- Watertight housing for the motors of a pool cleaner, 5 m deep (49 kPa). 40,000 a year.
- Datum: x forward, y sideways, z above the pool floor, at the machine's centre.
- Two gearmotors, Ø52 × 102, on the y axis at z 96; faces at y ±143, pilot Ø22, four M4 on a 40 circle. Each gives off about 15 W at its rated torque.
- On each 8 mm shaft: a 22 × 7 bearing and two 22 × 6 lip seals. The track pulls down with about 103 N, or 168 N at peak torque, at y ±181.
- Pump motor, Ø63, hangs from the cover to z 92.5.
- Cover: z 148, 122 × 309, with twelve 4.2 screws. The seal's middle line is 99 × 297.
- Below: a brush tunnel up to z 50.5; four mounting screws at (±41, ±136), z 38.
- Filters on both sides, from x ±64.
- Drying bag, 40 × 110 × 14.

The box needs stiffness, little water uptake and many seats in one piece, so I mould it in glass-filled polypropylene with 3 mm walls. A side wall, taken as a clamped strip 92 mm high, sees 0.049 × 92² / (2 × 3²) = 23 MPa at full depth.

Still air would trap the motors' heat. The floor therefore rises under each one in a hollow saddle, 80 mm long, that fits its round case; pool water cools it from below.

At each end a 28 mm nose, bored to 22 mm, holds the bearing first and both seals outside it. That puts the bearing as near to the track's pull as the seals allow. The bores are reamed, since draft would spoil the press fits.

The flange is 4.2 mm thick, with a 4.2 × 2.3 mm seal groove inside the screws. Fences in the floor keep the drying bag in place.

CAD program (CadQuery, mm):

```python
"""Motor box. Each gearmotor lies in heat-sink compound on a saddle that the water cools from below."""

import math
import cadquery as cq

DRAFT = 0.7
ROOT_R = 0.6
BOSS_D = 8.6
PILOT_D = 3.3
M4_SEALED_D = 4.3
DRIVE_Z = 96
BOX_X, BOX_Y, BOX_Z0, BOX_Z1, BOX_WALL = 47, 147.2, 53, 148, 3
FLANGE_X = 61
FLANGE_Y = 154.5
RIM_SCREWS = [(x, y) for x in (-56.5, 56.5) for y in (-147, -88, -30, 30, 88, 147)]
BOX_FEET, BOX_FOOT_Z = [(x, y) for x in (-41, 41) for y in (-136, 136)], 38
GASKET = (99, 297, 9)  # middle line: width, length, corner
GEARMOTOR_Y = 143
GEARMOTOR_D = 52
GEARMOTOR_PCD = 40
SEAL_D, SEAL_W, BEARING_W, NOSE_D = 22, 6, 7, 28
SADDLE_W, SADDLE_Y, SADDLE_L = 42, 95, 80
BAG_SIZE = (40, 110, 14)


def slope(degrees=DRAFT):
    return math.tan(math.radians(degrees))


def peg(at, way, length, d, draft=DRAFT):
    """A boss or core pin that narrows from its root."""
    if not draft:
        return cq.Solid.makeCylinder(d / 2, length, cq.Vector(*at), cq.Vector(*way))
    return cq.Solid.makeCone(d / 2, d / 2 - length * slope(draft), length, cq.Vector(*at), cq.Vector(*way))


def rounded(width, length, corner=0.0):
    outline = cq.Sketch().rect(width, length)
    return outline.vertices().fillet(corner) if corner else outline


def block(at, width, length, height, corner=0.0, draft=DRAFT, way=(0, 0, 1)):
    """A drafted block, width along X, that grows from at along way; a negative height grows against it."""
    plane = cq.Plane(origin=at, xDir=(1, 0, 0), normal=cq.Vector(*way) * height)
    return cq.Workplane(plane).placeSketch(rounded(width, length, corner)).extrude(abs(height), taper=draft).val()


def box(x0, x1, y0, y1, z0, z1):
    return cq.Solid.makeBox(x1 - x0, y1 - y0, z1 - z0, cq.Vector(x0, y0, z0))


def group(shapes):
    """Several shapes on one workplane, to join or cut together."""
    return cq.Workplane().newObject(list(shapes))


def corners(part, where=lambda at: True):
    """The sharp inside edges of a part whose middle lies where asked."""
    body = part.val()

    def inside(edge):
        at = edge.positionAt(0.5)
        if not where(at):
            return False
        faces = edge.ancestors(body, "Face").Faces()
        if len(faces) != 2:
            return False
        first, second = (face.normalAt(at).normalized() for face in faces)
        # Beside an inside edge there is material, beside an outside one there is air
        return first.cross(second).Length > 0.3 and body.isInside(at + (first - second) * 0.01)

    return part.edges().filter(inside)


def level(value, *levels):
    return any(abs(value - each) < 0.01 for each in levels)


def face_screws(pcd):
    return [(pcd / 2 * math.cos(a), pcd / 2 * math.sin(a)) for a in (math.radians(45 + 90 * k) for k in range(4))]


def gasket_loop(width, z, height):
    outer = rounded(GASKET[0] + width, GASKET[1] + width, GASKET[2] + width / 2)
    inner = rounded(GASKET[0] - width, GASKET[1] - width, GASKET[2] - width / 2)
    plane = cq.Workplane("XY", origin=(0, 0, z))
    return plane.placeSketch(outer).extrude(height).cut(plane.placeSketch(inner).extrude(height))


NOSE_Y = GEARMOTOR_Y + 3 + BEARING_W + 2 * SEAL_W + 0.5


def box_room():
    return block((0, 0, BOX_Z1), 2 * (BOX_X - BOX_WALL), 2 * (BOX_Y - BOX_WALL) + 0.2, BOX_Z0 + BOX_WALL - BOX_Z1, 3, 0.6)


def saddles(inset):
    """A hump in the floor under each gearmotor."""
    bed = peg((0, -BOX_Y, DRIVE_Z), (0, 1, 0), 2 * BOX_Y, GEARMOTOR_D + 0.2 + 2 * inset, 0)
    return [
        block((0, way * SADDLE_Y, BOX_Z0), SADDLE_W - 2 * inset, SADDLE_L - 2 * inset, 27 - inset, 0, 1).cut(bed)
        for way in (-1, 1)
    ]


flange = BOX_Z1 - 4.2
section = (
    cq.Sketch()
    .polygon([(1 - BOX_X, BOX_Z0), (BOX_X - 1, BOX_Z0), (BOX_X, BOX_Z1), (-BOX_X, BOX_Z1), (1 - BOX_X, BOX_Z0)])
    .vertices("<Y")
    .fillet(3)
)
housing = (
    cq.Workplane("XZ")
    .placeSketch(section)
    .extrude(BOX_Y, both=True)
    .union(group([block((0, 0, BOX_Z1), 2 * FLANGE_X, 2 * FLANGE_Y, flange - BOX_Z1, 7, 1)]))
    .cut(group([box_room()]))
    .union(group(saddles(0)))
    .cut(group(saddles(BOX_WALL)))
    .union(group(peg((0, way * BOX_Y, DRIVE_Z), (0, way, 0), NOSE_Y - BOX_Y, NOSE_D) for way in (-1, 1)))
)
housing = corners(housing).fillet(BOX_WALL / 2)

housing = (
    housing
    .union(group(block((end * (BOX_X + 3), y, flange), 9, 2.4, -45) for end in (-1, 1) for y in (-118, -59, 0, 59, 118)))
    # Fences for the desiccant bag, whose ends lie under the gearmotors
    .union(group(block((way * (BAG_SIZE[0] / 2 + 1), 0, BOX_Z0 + 1), 2, 60, 10) for way in (-1, 1)))
    .cut(gasket_loop(4.2, BOX_Z1 - 2.3, 2.3))
)
housing = corners(housing).fillet(ROOT_R)

housing = housing.union(group(
    [peg((x, y, flange), (0, 0, -1), 9, BOSS_D - 0.4) for x, y in RIM_SCREWS]
    + [peg((x, y, BOX_Z0 + 2), (0, 0, -1), BOX_Z0 + 2 - BOX_FOOT_Z, BOSS_D) for x, y in BOX_FEET]
))
housing = corners(housing, lambda at: level(at.z, flange)).fillet(ROOT_R / 2)
housing = corners(housing, lambda at: at.z < BOX_Z0 + 2).fillet(ROOT_R)
housing = housing.cut(group(
    [peg((x, y, BOX_Z1), (0, 0, -1), 11, PILOT_D + 0.1) for x, y in RIM_SCREWS]
    + [peg((x, y, BOX_FOOT_Z), (0, 0, 1), 14.5, PILOT_D + 0.1) for x, y in BOX_FEET]
))

# The gearmotor's seat, and the nose's bore for its outer bearing and two lip seals with grease between them
pads, bores = [], []
for way in (-1, 1):
    for x, z in face_screws(GEARMOTOR_PCD)[:2]:
        leg = DRIVE_Z - z - 3.5 - (BOX_Z0 + 1)
        spread = 2 * leg * slope()
        pads += [
            box(x - 3.5, x + 3.5, *sorted((way * GEARMOTOR_Y, way * (BOX_Y - 1))), DRIVE_Z - z - 3.5, DRIVE_Z + z + 3.5),
            block((x, way * (GEARMOTOR_Y + 1.6), BOX_Z0 + 1), 7 + spread, 3.2 + spread, leg),
        ]
    bores += [
        peg((0, way * GEARMOTOR_Y, DRIVE_Z), (0, way, 0), 30, SEAL_D, 0),
        peg((0, way * NOSE_Y, DRIVE_Z), (0, -way, 0), 0.9, SEAL_D + 1.04, 30),
    ]
    bores += [peg((x, way * GEARMOTOR_Y, DRIVE_Z + z), (0, way, 0), 5, M4_SEALED_D, 0) for x, z in face_screws(GEARMOTOR_PCD)]
housing = housing.union(group(pads)).cut(group(bores))

result = housing
```
